Two small servo motors in a robot's forearm each drive a wrist axis by toothed belt. One pulley design must serve both motors. Datum: the motor's mounting face.

- Shaft: 11 mm, from a shoulder at 5 mm to its end at 30 mm. Key 4 × 4 × 14 mm, centred at 14 mm, standing 1.5 mm above the shaft.
- Belt: HTD 5M, 9 mm wide, running from 18.2 to 27.2 mm.
- Driven pulleys have 24 and 20 teeth; the ratios must be 1.2 and 1.
- The motor is lowered in with its pulley on, through a 42 mm hole in a wall that lies from 6 to 12 mm, and then shifts up to 1.75 mm to either side for tension.
- The endless belt goes on afterwards from the shaft's end.
- Torque up to 0.57 N·m, reversing; speed up to 5,400 rpm.
- 800 a year.

Ratios of 1.2 and 1 against 24 and 20 teeth both call for 20 teeth. That makes the pulley 30.7 mm across its tips.

The toothed length is 10 mm for the 9 mm belt. One flange, 36 mm across, guides the belt on the motor side. The other end stays open so that the belt can slip on. The flange passes the 42 mm hole with 3 mm to spare all round, and runs 5 mm beyond its wall. In the hole turns the hub, which needs 24 + 3.5 = 27.5 mm with the motor shifted.

A 24 mm hub reaches back 12 mm from the flange to the shaft's shoulder and sets the belt's position. The key carries the torque in a broached keyway. An M4 set screw above it only keeps the hub against the shoulder.

The belt pulls 0.57 / 0.016 = 36 N, so 6061-T6 is strong enough and adds little inertia. The blank is turned in one piece and the tooth gaps are milled.

CAD program (CadQuery, mm):

```python
"""Motor pulley. z = 0 is the flange's belt side, 18 mm from the motor's mounting face; z points to the shaft's end."""

import math
import cadquery as cq

KEY_SIZE, KEY_SUNK = 4, 2.5  # DIN 6885 A
SHAFT = 11
BELT_PITCH = 5
SMALL_PULLEY = 20


def set_screw_hole(z):
    """Over the key of a wrist motor; the key carries the torque, and the screw keeps the hub against the shaft's shoulder."""
    return cq.Workplane("YZ", origin=(MOTOR_HUB_D / 2, 0, z)).circle(4 / 2).extrude(-7)


MOTOR_HUB_D = 24
HUB = 12
FLANGE = 1
EDGE = 0.3  # chamfer on each outside edge
PULLEY_FACE, PITCH_LINE = 10, 0.57
GAP_DEPTH, GAP_ROOT_R, GAP_TIP_R, GAP_FLANK = 2.16, 1.6, 0.48, 6  # HTD 5M
PULLEY_D = round(SMALL_PULLEY * BELT_PITCH / math.pi - 2 * PITCH_LINE, 2)


def pulley_blank():
    """Teeth from z = 0 up; the flange and the hub lie below."""
    flange = (
        cq.Workplane("XY", origin=(0, 0, -FLANGE))
        .circle(round(PULLEY_D + 5) / 2)
        .extrude(FLANGE)
        .edges("%CIRCLE")
        .chamfer(EDGE)
    )
    hub = cq.Workplane("XY", origin=(0, 0, -FLANGE - HUB)).circle(MOTOR_HUB_D / 2).extrude(HUB)
    rim = cq.Workplane("XY").circle(PULLEY_D / 2).extrude(PULLEY_FACE)
    bore = cq.Workplane("XY", origin=(0, 0, -FLANGE - HUB)).circle(SHAFT / 2).extrude(HUB + FLANGE + PULLEY_FACE)
    return flange.union(hub).union(rim).cut(bore).faces("<Z or >Z").edges().chamfer(EDGE)


def pulley_keyway():
    depth = SHAFT / 2 + KEY_SIZE - KEY_SUNK + 0.3
    return cq.Workplane("XY", origin=(0, 0, -FLANGE - HUB)).box(
        depth, KEY_SIZE, HUB + FLANGE + PULLEY_FACE, centered=(False, True, False)
    )


def tooth_gap():
    """The wall of the gap on +x: a round root, two flanks, and tip radii that run out into the rim."""
    r, flank = PULLEY_D / 2, math.radians(GAP_FLANK)
    root = r - GAP_DEPTH

    def half(x):
        return GAP_ROOT_R / math.cos(flank) + (x - root - GAP_ROOT_R) * math.tan(flank) + 0.01

    rim = math.sqrt(r * r - half(r) ** 2) + 0.02
    side = [(root, half(root)), (rim, half(rim)), (rim - 0.07, half(rim) + 0.7), (r + 3, half(rim) + 0.7)]
    points = side[::-1] + [(x, -y) for x, y in side]
    tips = cq.selectors.BoxSelector((rim - 0.01, -2, -1), (rim + 0.01, 2, 1))
    return (
        cq.Sketch()
        .polygon(points + points[:1])
        .vertices(tips)
        .fillet(GAP_TIP_R)
        .reset()
        .vertices("<X")
        .fillet(GAP_ROOT_R)
        .reset()
    )


gap = cq.Workplane("XY").placeSketch(tooth_gap()).extrude(PULLEY_FACE).val()
gaps = cq.Workplane("XY").polarArray(0, 0, 360, SMALL_PULLEY).eachpoint(lambda loc: gap.moved(loc))

wheel = pulley_blank().cut(gaps).cut(pulley_keyway()).cut(set_screw_hole(-7))

result = wheel
```
